- One jaw of a cable clamp on the tail of a tethered pool robot. The same piece is used twice, face to face, so 20 are needed a year.
- It grips two round cables of 4 mm with soft jackets, side by side at 4.4 mm centres.
- Two M3 screws pass through both jaws and a 4 mm deck. They stand 17 mm apart, across the cables and centred on them.
- Somebody will haul the robot out by the tether: 40 N along the cables. None of it may reach the seals further on.
- The cables carry data and must not be crushed.

A smooth channel would have to squeeze hard to hold 40 N, and that is bad for data cables. So the cables snake instead.

The jaw is 20 x 27 x 5 mm with one channel, 9.2 mm wide, for both cables. Two round ribs cross it 9 mm apart, set off centre by a quarter of that pitch. When a second jaw is turned over end for end onto the first, the ribs alternate every 4.5 mm and each cable passes four pinches. Turned over sideways it fits the screws just as well, but then rib meets rib and leaves only 2 mm, which crushes the cables by half. So lay the jaws side by side first, channels up and ribs in line, and then turn one over end for end onto the other. Each rib leaves 3.2 mm to the opposite floor, which squeezes a 4 mm jacket by a fifth.

At that squeeze the jaws still stand 1 mm apart, so the screws can close further on a thin cable. The grip has to be proved by a pull test.

PETG stands the water and prints flat on its back with the channel upward, without supports.

The part in build123d (millimetres):

```python
"""Tether clamp. One of two like jaws, its back on z = 0. Their ribs alternate, so each cable snakes through four pinches; a gap is left to close."""

from build123d import *

M3_CLEAR = 3.4
TETHER_D = 4
TETHER_GAP = 4.4
CLAMP_JAW = (20, 27, 5)
CLAMP_GAP = 1
CLAMP_PITCH = 17
CLAMP_RIB_W, CLAMP_RIB_PITCH, CLAMP_PINCH, CLAMP_PLAY = 3, 9, 0.8, 0.4
CLAMP_H = 2 * CLAMP_JAW[2] + CLAMP_GAP

long, wide, high = CLAMP_JAW
channel, floor = TETHER_GAP + TETHER_D + 2 * CLAMP_PLAY, (CLAMP_H - TETHER_D - CLAMP_PLAY) / 2
with BuildPart() as jaw:
    with BuildSketch():
        RectangleRounded(long, wide, 4)
        with GridLocations(0, CLAMP_PITCH, 1, 2):
            Circle(M3_CLEAR / 2, mode=Mode.SUBTRACT)
    extrude(amount=high)
    with BuildSketch(Plane.YZ):  # both cables lie side by side in one channel
        with Locations((0, floor)):
            RectangleRounded(channel, high, 1, align=(Align.CENTER, Align.MIN))
    extrude(amount=long, both=True, mode=Mode.SUBTRACT)
    with BuildSketch(Plane.XZ):  # each round rib squeezes them a fifth against the other jaw's floor
        with Locations((-CLAMP_RIB_PITCH / 4, floor + CLAMP_PLAY + CLAMP_PINCH - CLAMP_RIB_W / 2)), GridLocations(CLAMP_RIB_PITCH, 0, 2, 1):
            Circle(CLAMP_RIB_W / 2)
    extrude(amount=channel / 2 + 1, both=True)

result = jaw.part
```
